An axial fan of 115 kg hangs upright under a pressure box and blows into it. This part holds the fan there, and lets it slide out sideways onto a lifting table. Datum: fan axis, at the underside of the fan's flange; z up, fan withdrawn toward -y.

- Fan flange: 760 (x) by 700 (y), 8 thick, with M8 threads at x = ±355, y = ±200.
- Below the flange: a barrel of 642 diameter, which widens to 726 at its lower end.
- Pressure box: 770 by 710 outside, underside at z = 9.5, 86 high, of weldable steel.
- Load: the fan's weight, 1,130 N; the air's thrust, which presses the fan down with about 220 N (700 Pa over its bore of 636 mm); and 25 N·m of motor torque.
- The fan must rest safely before any bolt is in.
- Outdoor air; painted with the shell.
- 160 a year.

The fan's lower end is wider than its barrel, so it can't be dropped through a ring from above. The cradle is therefore a ledge open toward -y: a 660 mm mouth that clears the barrel by 9 mm at each side and lets the flange slide in on top.

Each side of the ledge bears half the weight and thrust, 675 N, about 30 mm from its wall. Over 700 mm of 4 mm sheet that bends it with 675 x 30 / 1,867 = 11 MPa. The bolts carry none of the weight. They pass 9 mm holes and only lock the flange.

Three flanges, 40 mm high, are folded up at the sides and the back. Their inner faces are 770 mm apart, so they fit round the pressure box, lap it by about 30 mm and are welded there. They also guide the fan's flange: their faces stand 5 mm off it at each side, but its lower edge meets the bends' inside radius of 4 mm after 1 mm. The part is one laser-cut blank of mild steel with three bends.

The part in CadQuery (millimetres):

```python
"""Fan cradle. The fan's flange slides in from -Y on its ledge, whose top is z = 0; the bolts only lock it there."""

import cadquery as cq

THICK = 4
FAN_BOLTS = [(x, y) for x in (-355, 355) for y in (-200, 200)]
FAN_BOX_W = 770
FAN_BOX_L = 710
CRADLE_RIM = 40
CRADLE_MOUTH = 660
CLEAR = {3: 3.4, 4: 4.5, 5: 5.5, 6: 6.6, 8: 9, 10: 11}

# Floor with the two side walls folded up
sides = (
    cq.Workplane("XY", origin=(0, 0, -THICK))
    .box(FAN_BOX_W + 2 * THICK, FAN_BOX_L - 2 * THICK, CRADLE_RIM + THICK, centered=(True, True, False))
    .edges("|Y and <Z")
    .fillet(2 * THICK)
    .cut(
        cq.Workplane("XY")
        .box(FAN_BOX_W, FAN_BOX_L, CRADLE_RIM, centered=(True, True, False))
        .edges("|Y and <Z")
        .fillet(THICK)
    )
)

# Floor with the end wall folded up at +Y
end = (
    cq.Workplane("XY", origin=(0, 0, -THICK))
    .box(FAN_BOX_W - 2 * THICK, FAN_BOX_L / 2 + THICK, CRADLE_RIM + THICK, centered=(True, False, False))
    .edges("|X and <Z and >Y")
    .fillet(2 * THICK)
    .cut(
        cq.Workplane("XY")
        .box(FAN_BOX_W, FAN_BOX_L, CRADLE_RIM, centered=(True, True, False))
        .edges("|X and <Z and >Y")
        .fillet(THICK)
    )
)

# Round mouth, open towards -Y
mouth = (
    cq.Workplane("XY")
    .circle(CRADLE_MOUTH / 2)
    .extrude(-THICK)
    .union(cq.Workplane("XY").center(0, -FAN_BOX_L / 2).rect(CRADLE_MOUTH, FAN_BOX_L).extrude(-THICK))
)

bolts = cq.Workplane("XY").pushPoints(FAN_BOLTS).circle(CLEAR[8] / 2).extrude(-THICK)

result = sides.union(end).cut(mouth).cut(bolts)
```
